- Selects one of four cleaning modes on a sealed panel, by wet fingers.
- Datum: panel face and the centre of its post, mm.
- Post: 7.0 diameter at the foot, 6.9 at the top, 7.55 high. A 9 mm washer on its end holds the knob down.
- Four notches in the panel at radius 16, 90° apart, with 45° sides.
- Two M4 × 9 ball plungers, 4 to 9 N, point down into them, noses at 0.1.
- A magnet, 6 × 3, at radius 13, its underside at 0.55, a quarter turn from the plungers; sensors under the panel read it.
- Lamps below, at radius 19.25, light a blue ring of 43.9 outside diameter and 8.8 high, set in the top.
- Under water to 3 m; sun. 30,000 a year.

No shaft passes through the panel, so the knob only has to turn on the post and carry its magnet.

It is moulded in ASA for sunlight. At 48 mm across, with 36 shallow flutes, it can be turned with wet fingers. The bore has 0.1 mm of radial clearance on the post, and the web ends 0.05 mm below the washer, so it turns without rocking much.

The two plungers sit opposite each other in 8 mm bosses, tapped M4 after moulding. On 45° notches they hold with 2 × 4 to 9 N × 16 mm, or 0.13 to 0.29 N m. Screwing them in or out sets the feel.

A 44 mm recess in the top takes the blue ring. Eight 4 mm windows in the 2.2 mm web let the lamps shine into it. The magnet's pocket opens downward, so that only a thin layer of potting need lie between magnet and panel. A boss that ended level with the magnet's underside, at 0.55, would make the pocket 3.0 mm deep, no more than the magnet, and leave no depth for that layer. The boss therefore reaches 0.4 mm further, down to the knob's lower edge at 0.15; the pocket is 3.4 mm deep, and the potting covers the magnet by 0.4 mm.

The part in build123d (millimetres):

```python
"""Knob. The panel's face lies at z = 238 (PANEL_TOP), the post's axis at x = y = 0."""

import math
from build123d import *

CUT = Mode.SUBTRACT
PANEL_TOP = 238
KNOB_D = 48
KNOB_TOP = 254
RING_D = 44
KNOB_WEB = 245.5
POST_D = 7
MAGNET_R = 13
DETENT_R = 16
PLUNGER_D = 4
LAMP_RING_R = 19.25


def tan(degrees):
    return math.tan(math.radians(degrees))


def Turned(*corners, mode=Mode.ADD):
    """A body of revolution about z from its (r, z) corners."""
    add(Solid.revolve(Face(Wire.make_polygon([(r, 0, z) for r, z in corners])), 360, Axis.Z), mode=mode)


def Peg(d, root, tip, draft=1.0, mode=Mode.ADD):
    """A round boss or cored hole from z = root to z = tip, d across at its tip."""
    Turned((0, root), (d / 2 + abs(tip - root) * tan(draft), root), (d / 2, tip), (0, tip), mode=mode)


def Bore(d, z0, z1):
    """A straight hole."""
    Peg(d, z0, z1, 0, CUT)


r, low = KNOB_D / 2, PANEL_TOP + 0.15
with BuildPart() as knob:
    Turned((POST_D / 2 + 0.15, low), (POST_D / 2 + 2.1, low), (POST_D / 2 + 2.3, KNOB_WEB - 2.2), (r - 2.5, KNOB_WEB - 2.2), (r - 2.3, low), (r, low), (r - 0.3, KNOB_TOP - 0.8), (r - 1, KNOB_TOP),
           (RING_D / 2 + 0.1, KNOB_TOP), (RING_D / 2, KNOB_WEB + 2.9), (RING_D / 2, KNOB_WEB), (POST_D / 2 + 0.06, KNOB_WEB))
    with PolarLocations(r + 0.6, 36):
        Peg(2.6, KNOB_TOP, low, mode=CUT)
    with PolarLocations(LAMP_RING_R, 8, 22.5):  # windows that light the ring
        Bore(4, KNOB_WEB - 2.2, KNOB_WEB)
    with PolarLocations(DETENT_R, 2):  # for the ball plungers
        Peg(2 * PLUNGER_D, KNOB_WEB - 1, low)
        Bore(PLUNGER_D, low, KNOB_WEB)
    with Locations((0, MAGNET_R)):  # for the magnet and 0.4 of potting under it
        Peg(9.4, KNOB_WEB - 1, low)
        Bore(6.05, low, low + 3.4)

result = knob.part
```
